Solvent that leaks from the instrument above drips onto a flat plastic roof and has to be led into a tube below it. The roof is 2.5 mm thick and has an 18 mm hole; take the hole's axis and the roof's upper face as datum. Drops fall up to 2.5 mm off the axis. The tube is corrugated, with a 7.1 mm bore; its mouth lies on the axis 13.5 mm below the datum, and it begins to bend 19.6 mm below. Water, methanol and acetonitrile pass through. The piece must lift out for cleaning without tools, and 2,000 are needed each year.

Polypropylene stands all three solvents and moulds easily, so this is a small injection moulding with the bowl's pin as its core.

A 1 mm flange, 21.5 across, rests on the roof and overlaps the hole by 1.75 mm all round; the body of 17.7 drops in with 0.15 mm of play, and nothing else holds it. The bowl is 16.4 mm wide at the top, so a drop 2.5 mm off the axis still lands well inside. Its cone falls at nearly 60° and leaves no pool.

The outlet narrows from 4.6 to 4.2 mm, which lets the pin draw upward. Its stub is 6.3 mm across at the tip and ends 19.5 mm below the roof's face: it dips 6 mm into the tube and stops where the bend begins. Any drop that runs down the outside also falls into the tube.

The part in FreeCAD (millimetres):

```python
"""Funnel. z = 0 is the roof's underside, so the datum, the roof's upper face, is at z = WALL; +z is up."""

import FreeCAD as App
import Part
from FreeCAD import Vector

UP = Vector(0, 0, 1)
WALL = 2.5


def turned(profile, at=Vector(0, 0, 0)):
    """Revolves a closed list of (diameter, z) about an upright axis."""
    points = [at + Vector(d / 2, 0, z) for d, z in profile]
    section = Part.Face(Part.makePolygon(points + points[:1]))
    return section.revolve(at, UP, 360)


funnel = turned([(21.5, WALL), (21.5, WALL + 1), (16.4, WALL + 1), (15, 0.3), (4.6, -8), (4.2, -17), (6.3, -17), (6.7, -9), (17.7, -0.4), (17.7, WALL)])

result = funnel
Part.show(result)
```
